Right upright and rear foot of a dental articulator; it guides one jaw joint. Millimetres: x rearward from the joint's home centre, y outward from the midplane, z above the bench.

- Base key: x 0.5 to 18.5, y 35.3 to 37.5, z 23.515 to 33.985; M5 thread in its end at x 9.5, z 29.
- Joint, home z 107.5: travels 6 rearward, rising 30°. Collar neck 9.96 across, y 48.45 to 52.25; flange 14 across inside it; 5.96 shaft passes right through.
- Behind the shaft, along the path at y 55: plunger 4.96 × 13.7, spring 4.7 × 13.3, M6 × 4 plug.
- M5 lock screw from above, square to the path, 13.8 along it.
- Tie bar at x 7.7, z 95: shoulder y 48.5, spigot 4.025 × 4.5.
- Bite plate's wing: underside z 68, edge y 43.1, near x 2; to be centred.
- 4.7 N m fore and aft at the key.
- 4,000 a year, light, plaster-proof.

Light weight and a curved shape with many bores point to die-cast A380 aluminium, powder coated with the fits masked. The post is 9 mm thick and bends outward, from an inner face at y 35.5 by the key to 50.5 at the head, so the joint's path lies in mid-thickness.

The slot is cast narrow and milled to 10 mm. The 10.5 mm key groove, the wing's step at y 43.35 and the tie bar's face are milled in the same holding, so the joint sits true to the base. A rim raised 2 mm round the slot carries the collar's flange.

A horn carries on along the path to 34 mm from the home centre. Its 5 mm reamed bore holds plunger and spring, and an M6 thread takes the plug. The tie bar's socket is reamed to 4 mm for a press fit.

Two recesses lighten the inner face. At the longer one 4.7 N m gives only about 11 MPa, so the metal is not missed.

CAD program (CadQuery, mm):

```python
"""Right post. Here x = 0 lies 55 mm ahead of the joint's home centre, and the post stands at -y."""

from math import cos, radians, sin, tan
import cadquery as cq

SPAN, HINGE_X, HINGE_Z = 110, 55, 107.5
PATH_ANGLE = 30
TRAVEL = 6
PLANE_Z = 69  # occlusal plane: the bite plate's top and the post's notch
DRAFT, FIT = 3, 0.04
TAP_DRILL = {4: 3.3, 5: 4.2, 6: 5}
PAD_END = 37.5
KEY_BOTTOM = 23.5
KEY_TOP = 34
POST_SCREW_X, POST_SCREW_Z, POST_SCREW_Y, POST_SCREW_HOLE = 64.5, 29, 44.2, 5.3
POST_SCREW_D = 5
SUNK_HEAD_H = 2.7
COUNTERSINK = 9.6
COUNTERSINK_Y = POST_SCREW_Y - SUNK_HEAD_H + (COUNTERSINK - POST_SCREW_D) / 2
POST_T, POST_DRAFT, POST_EDGES = 9, 1.5, (2.8, 1.5)
HEAD_Y, POST_SKETCH_Y = SPAN / 2 - POST_T / 2, 33
POST_CURVE = [(43.5, -5, 0), (35.5, 15, 22), (35.5, 46, 45), (HEAD_Y, 85, 45), (HEAD_Y, 140, 0)]  # inner face: y, z, radius
POST_FRONT = [(60, -4.5, 3.6), (54.7, 19, 20), (55.3, 97.5, 1.2), (45.7, 100.8, 7.5), (45.7, 113.1, 9)]
POST_REAR = [(73, 108, 25), (73, 45, 100), (71, 14, 40), (74.2, -4.5, 3.6)]
SOLE_Y, SOLE_EDGE = 42.5, 1.2
HEAD_V, HORN_U, HORN_V = 9.5, 34, 5.2  # laid on its back, the articulator rests on horns and heels
HORN = [(17, HEAD_V, 20), (HORN_U, HORN_V, 3.6), (HORN_U, -HORN_V, 3.6)]
RECESSES = [(64, 63.5, 47, 11), (63.8, 12.5, 15, 9)]  # x, z, length, width
SLOT_W, SLOT_FLARE, RIM_Y, RIM_W = 10, 2, 48.5, 15.6
LOCK_U, LOCK_BOSS_V, LOCK_BOSS_D = 13.8, 11, 8.8
WING_REST, PLANE_NOTCH = (57.8, -48.5, 67.3), (75, -53.7, PLANE_Z)
BAR_X = 62.7
BAR_Z = 95
SPIGOT_D = 4
SOCKET_DEPTH = 6
BOSS_STOCK = 0.3
PLUNGER_D = 5
PLUG_D, PLUG_LENGTH = 6, 4  # set flush with the horn's tip
SHEET = 1
WING_STEP_Y, WING_STEP_Z = 43.35, PLANE_Z - SHEET - 0.1  # a step in each post's rest takes a wing's tip, and the two centre the plate
UP = cq.Vector(0, 0, 1)
UP_SLOT = cq.Vector(cos(radians(PATH_ANGLE)), 0, sin(radians(PATH_ANGLE)))
OFF_SLOT = cq.Vector(-UP_SLOT.z, 0, UP_SLOT.x)


def slope(degrees):
    return tan(radians(degrees))


def guide(u, v=0, y=0):
    """A point of a post's head, from the hinge axis."""
    return cq.Vector(HINGE_X, y, HINGE_Z) + UP_SLOT * u + OFF_SLOT * v


def outline(corners):
    """A wire through (x, y, radius) corners."""
    if sum(a[0] * b[1] - a[1] * b[0] for a, b in zip(corners, corners[1:] + corners[:1])) < 0:
        corners = corners[::-1]
    face = cq.Face.makeFromWires(cq.Wire.makePolygon([cq.Vector(x, y, 0) for x, y, _ in corners], close=True))
    for x, y, radius in corners:
        if radius:
            corner = min(face.Vertices(), key=lambda v: (v.Center() - cq.Vector(x, y, 0)).Length)
            face = face.fillet2D(radius, [corner])
    return face.outerWire()


def rim(body, way):
    """The edges round the faces that look one way."""
    edges = [e for f in body.faces().vals() if f.normalAt().dot(cq.Vector(way)) > 0.5 for e in f.Edges()]
    return body.newObject([e for e in edges if sum(e.isSame(other) for other in edges) == 1])


def boss(at, way, d, height, taper=DRAFT, edge=0):
    """A drafted round boss, or the core of a hole."""
    at, way = cq.Vector(at), cq.Vector(way)
    body = cq.Workplane(obj=cq.Solid.makeCone(d / 2, d / 2 - height * slope(taper), height, at, way))
    if edge:
        tip = (at + way * height).toTuple()
        body = body.edges(cq.selectors.NearestToPointSelector(tip)).fillet(edge)
    return body


def drill(body, at, along, d, depth, tap=0, tap_depth=0, ream=0, countersink=0):
    """A drilled hole with its point, reamed, tapped or countersunk."""
    at, along = cq.Vector(at), cq.Vector(along)
    body = body.cut(cq.Solid.makeCylinder(d / 2, depth, at, along))
    if tap or ream:
        body = body.cut(cq.Solid.makeCylinder((tap or ream) / 2, tap_depth or depth - 0.5, at, along))
    if countersink:
        body = body.cut(cq.Solid.makeCone(countersink / 2, 0, countersink / 2, at, along))
    return body.cut(cq.Solid.makeCone(d / 2, 0, 0.3 * d, at + along * depth, along))


def post_band(inner, outer):
    """The post seen from the front, between two distances from its inner face."""
    band = outline([(-y - inner, z, r) for y, z, r in POST_CURVE] + [(-y - outer, z, r) for y, z, r in POST_CURVE[::-1]])
    return cq.Workplane("YZ").placeSketch(cq.Sketch().face(band)).extrude(100)


def drafted_slot(plane, length, width, height, taper):
    """A slot-shaped block that narrows from the plane on."""
    inset = 2 * abs(height) * slope(taper)
    return (
        cq.Workplane(plane)
        .slot2D(length, width)
        .workplane(offset=height)
        .slot2D(length - inset, width - inset)
        .loft()
    )


def slot_plane(y):
    """The condylar slot's plane on the post at -y."""
    return cq.Plane(guide(TRAVEL / 2, 0, -y), UP_SLOT, cq.Vector(0, -1, 0))


def condylar_slot(y, width, height, taper):
    return drafted_slot(slot_plane(y), TRAVEL - FIT + width, width, height, taper)


def at_bar_root(edge):
    """Whether an edge runs round the foot of the crossbar's boss."""
    box = edge.BoundingBox()
    return (
        BAR_X - 5 < box.xmin and box.xmax < BAR_X + 5
        and -RIM_Y - 3 < box.ymin and box.ymax < -RIM_Y - 1
        and BAR_Z - 5 < box.zmin and box.zmax < BAR_Z + 5
    )


def post_casting():
    """The post at -y."""
    upper, lower = [
        drafted_slot(cq.Plane(cq.Vector(x, -POST_SKETCH_Y, z), UP, cq.Vector(0, -1, 0)), length, width, 25, 4)
        for x, z, length, width in RECESSES
    ]
    recess = upper.union(lower).intersect(post_band(-10, POST_T / 2))
    recess = rim(recess, (0, -1, 0)).fillet(2)

    profile = outline(POST_FRONT + [(guide(u, v).x, guide(u, v).z, r) for u, v, r in HORN] + POST_REAR)
    near = profile.offset2D(13 * slope(POST_DRAFT))[0]  # true to size at the foot
    far = near.offset2D(-30 * slope(POST_DRAFT), "intersection")[0].moved(cq.Location((0, 0, 30)))
    sketch_plane = cq.Plane.named("XZ", (0, -POST_SKETCH_Y, 0))
    post = cq.Workplane(obj=cq.Solid.makeLoft([near, far]).moved(cq.Location(sketch_plane)))
    post = post.intersect(post_band(0, POST_T))
    post = rim(post, (0, -1, 0)).fillet(POST_EDGES[0])
    post = rim(post, (0, 1, 0)).fillet(POST_EDGES[1])

    # the sole is flat right to the heel
    sole = cq.Plane(cq.Vector(0, -SOLE_Y, 0), cq.Vector(1, 0, 0), cq.Vector(0, slope(POST_DRAFT), 1))
    post = post.cut(cq.Workplane(sole).rect(200, 200).extrude(-10))
    post = post.faces("<Z").edges().fillet(SOLE_EDGE)
    post = post.cut(recess)

    # rim that the collar bears on, and the slot with its flared mouth and its stock
    post = post.union(condylar_slot(RIM_Y + 3, RIM_W, -3, 10).faces(">Y").edges().fillet(0.7))
    post = post.cut(condylar_slot(HEAD_Y + POST_T, SLOT_W + 1.2, -SLOT_FLARE, 28))
    post = post.cut(condylar_slot(RIM_Y, SLOT_W - 0.6, POST_T + 1, DRAFT))

    # bosses for lock screw and crossbar, and the rest for the occlusal plate's wing
    post = post.union(boss(guide(LOCK_U, LOCK_BOSS_V - 5, -SPAN / 2), OFF_SLOT, LOCK_BOSS_D, 5, edge=0.9))
    post = post.union(boss((BAR_X, -RIM_Y - 3, BAR_Z), (0, 1, 0), 9.5, 3 + BOSS_STOCK, 10, edge=0.6))
    post = post.edges().filter(at_bar_root).fillet(0.6)
    post = post.cut(boss((BAR_X, BOSS_STOCK - RIM_Y, BAR_Z), (0, -1, 0), SPIGOT_D - 0.6, SOCKET_DEPTH + BOSS_STOCK))
    post = post.union(drafted_slot(cq.Plane(cq.Vector(WING_REST), UP, cq.Vector(0, 1, 0)), 7, 4.3, 8, 2))

    # the tall recess's front wall, below the rest, is rounded at its mouth and where it meets the rest
    post = post.faces(cq.selectors.NearestToPointSelector((59, -40, 55))).edges().fillet(0.8)

    # notch that marks the occlusal plane, and the screw's counterbore
    post = post.cut(boss(PLANE_NOTCH, (-1, 0, 0), 3, 13, 4))
    return post.cut(boss((POST_SCREW_X, -COUNTERSINK_Y - 2, POST_SCREW_Z), (0, 1, 0), COUNTERSINK + 0.3, 2))


def make_right_post():
    post = post_casting()
    post = post.cut(cq.Workplane(slot_plane(RIM_Y)).slot2D(TRAVEL - FIT + SLOT_W, SLOT_W).extrude(POST_T + 3))

    # groove for the base's key, step for the wing, and face for the crossbar, milled in one holding with the slot
    for y, bottom, top in ((PAD_END, KEY_BOTTOM, KEY_TOP), (WING_STEP_Y, WING_STEP_Z, WING_STEP_Z + 8)):
        post = post.cut(
            cq.Workplane("XY", origin=(POST_SCREW_X, 0, bottom)).box(40, 2 * y, top - bottom, centered=(True, True, False))
        )
    post = post.cut(cq.Solid.makeCylinder(5, 1, cq.Vector(BAR_X, -RIM_Y, BAR_Z), cq.Vector(0, 1, 0)))
    post = drill(post, (BAR_X, -RIM_Y, BAR_Z), (0, -1, 0), SPIGOT_D - 0.2, SOCKET_DEPTH, ream=SPIGOT_D)

    # the lock screw's thread, the spring bore with the plug's thread, and the post screw's seat
    tip, top = guide(HORN_U, 0, -SPAN / 2), guide(LOCK_U, LOCK_BOSS_V, -SPAN / 2)
    post = drill(post, top, OFF_SLOT * -1, TAP_DRILL[5], 10, tap=5, tap_depth=8.1)
    post = drill(post, tip, UP_SLOT * -1, PLUNGER_D - 0.2, HORN_U - TRAVEL - 2, ream=PLUNGER_D)
    post = post.cut(cq.Solid.makeCylinder(PLUG_D / 2, PLUG_LENGTH + 1.5, tip, UP_SLOT * -1))
    return drill(post, (POST_SCREW_X, -COUNTERSINK_Y, POST_SCREW_Z), (0, 1, 0), POST_SCREW_HOLE, 7, countersink=COUNTERSINK)


result = make_right_post()
```
